Both ends of a vacuum pump's shaft have an M10 x 1 thread 10.5 mm long, and one design of nut is to serve both, 800 a year, at 33,000 rpm. At the bottom it clamps a bearing's inner ring (12 mm bore, 17.1 mm outside) without touching the outer ring, which starts at 24.5 mm and lies flush with it; two puller threads, M3 on a 34 mm circle, must stay free beside it, and a cap leaves a 34 mm bore and 13 mm of length.

At the top it presses an aluminium rotor onto its taper, on a face with a 14 mm hole, at the bottom of a well 32 mm across and 26 mm deep. The lower nut must also offer places to correct the rotor's balance.

A 20 mm nose, 2 mm high, does the clamping at both ends. It covers the inner ring, stays about 2 mm inside the outer ring all round, and gives the aluminium rotor a contact ring 3 mm wide.

Above the nose is a flange 30 mm across and 4 mm thick. It clears the still bearing parts by 2 mm, the well by 1 mm all round, and the puller threads by 0.5 mm. Twelve M3 holes through it, on a 24 mm circle, take set screws for balancing. One screw of 0.15 g there pulls with 0.00015 x 0.012 x 3,456² = 21 N at speed, so small screws are enough.

The nut is 12 mm long, with a 16 mm hexagon for a socket. I turn it from stainless 304, with thread and nose face cut in one chucking: a face out of square would bend the shaft as it tightens.

The model, in build123d:

```python
"""Shaft nut."""

import math
from build123d import *

PITCH = {2.5: 0.45, 3: 0.5, 4: 0.7, 5: 0.8, 10: 1}
TAP_DEPTH = {2.5: 6, 3: 6, 4: 8.5, 5: 10}
NUT_M = 10
NUT_AF = 16
NUT_T = 12
NOSE_D = 20
NOSE_H = 2
TRIM_D, TRIM_T, TRIM_PCD, TRIM_N = 30, 4, 24, 12  # the nut's flange, the lower balancing plane


def turned(*corners):
    """A body of revolution about z, through corners (diameter, height)."""
    with BuildPart() as body:
        with BuildSketch(Plane.XZ):
            Polygon(*[(d / 2, z) for d, z in corners], align=None)
        revolve(axis=Axis.Z)
    return body.part


def tapped(size, depth=None):
    """Threads at the current locations, drilled two pitches deeper; here they go right through the flange."""
    depth = depth or TAP_DEPTH[size]
    Hole(size / 2, depth)
    Hole((size - PITCH[size]) / 2, depth + 2 * PITCH[size])


def hexagon(across_flats, z, depth, mode=Mode.SUBTRACT):
    extrude(Face(Wire.make_polygon([Vector(across_flats / math.sqrt(3), 0, z).rotate(Axis.Z, a) for a in range(0, 360, 60)])), -depth, mode=mode)


with BuildPart() as nut:
    add(turned((0, 0), (NOSE_D, 0), (NOSE_D, NOSE_H), (TRIM_D, NOSE_H), (TRIM_D, NOSE_H + TRIM_T), (0, NOSE_H + TRIM_T)))
    hexagon(NUT_AF, NUT_T, NUT_T - NOSE_H, Mode.ADD)
    Hole(NUT_M / 2)
    with PolarLocations(TRIM_PCD / 2, TRIM_N):
        tapped(3, NUT_T)

result = nut.part
```
